In each upright of a foot-clamped sheet folder, two toggle links push up against a cross pin. That pin is your part.

The upright is a steel tube 70 mm wide with 6 mm walls, and has a 25 mm hole through both. Inside, the links are centred 15.25 mm each side of the upright's middle. They are 10 mm thick and swing on bought PTFE-lined bushes with a 25 mm bore.

With the jaw clamped hard, the pull rod in each upright carries 14.5 kN, and the links lean 14° from it. They share the load equally. They swing with each tread of the pedal, as often as every 15 seconds.

The pin must stay put in use, yet come out when the pedal is removed. It should take oil from the upright's inner side, through a bought drive-in oiler 6 mm in diameter and 6 mm long. Shops are unheated. Make it for 1,000 a year.

The links push with 14.5 / cos 14° = 14.9 kN, or 7.5 kN each. Each link acts 16.75 mm from the middle of the nearer wall, so the pin bends with 125 N m.

The weakest section is the middle, where a 4 mm oil hole crosses. With that hole in line with the load, the modulus is about 1,110 mm³ and the stress 113 N/mm², about a third of C45's yield. I turn the pin from C45 bar to 24.95 mm, which leaves 0.05 mm of play in the 25 mm bores.

A circlip at each end holds it. The grooves are 71 mm apart over the 70 mm upright, and the pin is 80 mm long. With one circlip off, it slides out.

The oiler sits in a 6 mm bore in one end. From there a 4 mm way leads to the cross hole, which lets oil out between the links. The pin is blackened and oiled against rust.

CAD program (FreeCAD, mm):

```python
"""Leg pin."""

import FreeCAD as App
import Part
from FreeCAD import Vector

SIDES = (-1, 1)  # the pin's bottom and top ends
RUN = 0.05  # play of a running fit, off the shaft
EDGE = 1
CENTRE_R = 2.5  # centre holes
CIRCLIP = {10: (1, 9.6, 1.1, 3.3, 1.8, 1.5, 3, 2.4), 20: (1.2, 19, 1.3, 4, 2.6, 2, 4, 3.6), 25: (1.2, 23.9, 1.3, 4.4, 3, 2, 4, 4.2),
           30: (1.5, 28.6, 1.6, 5, 3.5, 2, 4, 4.2)}
UPRIGHT_W = 70
PIN_D = 25
PIN_END = 4.5
LEG_PIN_GRIP = UPRIGHT_W + 1
LEG_PIN_HALF = LEG_PIN_GRIP / 2 + PIN_END
PIN_OIL_HOLE = 4  # from the oiler in the pin's inner end, which is the top one here, to the links
OILER_D = 6
OILER_L = 6


def ring_groove(inner, outer, z, width):
    base = Vector(0, 0, min(z, z + width))
    ring = Part.makeCylinder(outer / 2, abs(width), base)
    return ring.cut(Part.makeCylinder(inner / 2, abs(width), base))


def circlip_groove(d, z, way=1):
    """DIN 471 groove in a shaft along z, from its inner wall, at z, toward the shaft's end."""
    return ring_groove(CIRCLIP[d][1], d + 1, z, way * CIRCLIP[d][2])


def centre_hole(z, way):
    """In the end face at z, which looks that way."""
    return Part.makeCone(CENTRE_R, 0, CENTRE_R, Vector(0, 0, z), Vector(0, 0, -way))


def pin_oil_way(pin, z):
    """From an oiler's seat in a leg pin's top end, at z, to a cross hole in the middle of the upright."""
    top = Vector(0, 0, z)
    down = Vector(0, 0, -1)
    pin = pin.cut(Part.makeCylinder(OILER_D / 2, OILER_L + EDGE, top, down))
    pin = pin.cut(Part.makeCylinder(PIN_OIL_HOLE / 2, LEG_PIN_HALF, top, down))
    return pin.cut(Part.makeCylinder(PIN_OIL_HOLE / 2, 2 * PIN_D, Vector(-PIN_D, 0, z - LEG_PIN_HALF), Vector(1, 0, 0)))


def clipped_pin(d, grip, end, centres=True):
    """A pin about its middle, with a circlip groove at each end of the grip."""
    length = grip + 2 * end
    pin = Part.makeCylinder((d - RUN) / 2, length, Vector(0, 0, -length / 2))
    pin = pin.makeChamfer(EDGE, [e for e in pin.Edges if isinstance(e.Curve, Part.Circle)])
    for way in SIDES:
        pin = pin.cut(circlip_groove(d, way * grip / 2, way))
        if centres:
            pin = pin.cut(centre_hole(way * (grip / 2 + end), way))
    return pin


result = pin_oil_way(clipped_pin(PIN_D, LEG_PIN_GRIP, PIN_END), LEG_PIN_HALF)
Part.show(result)
```
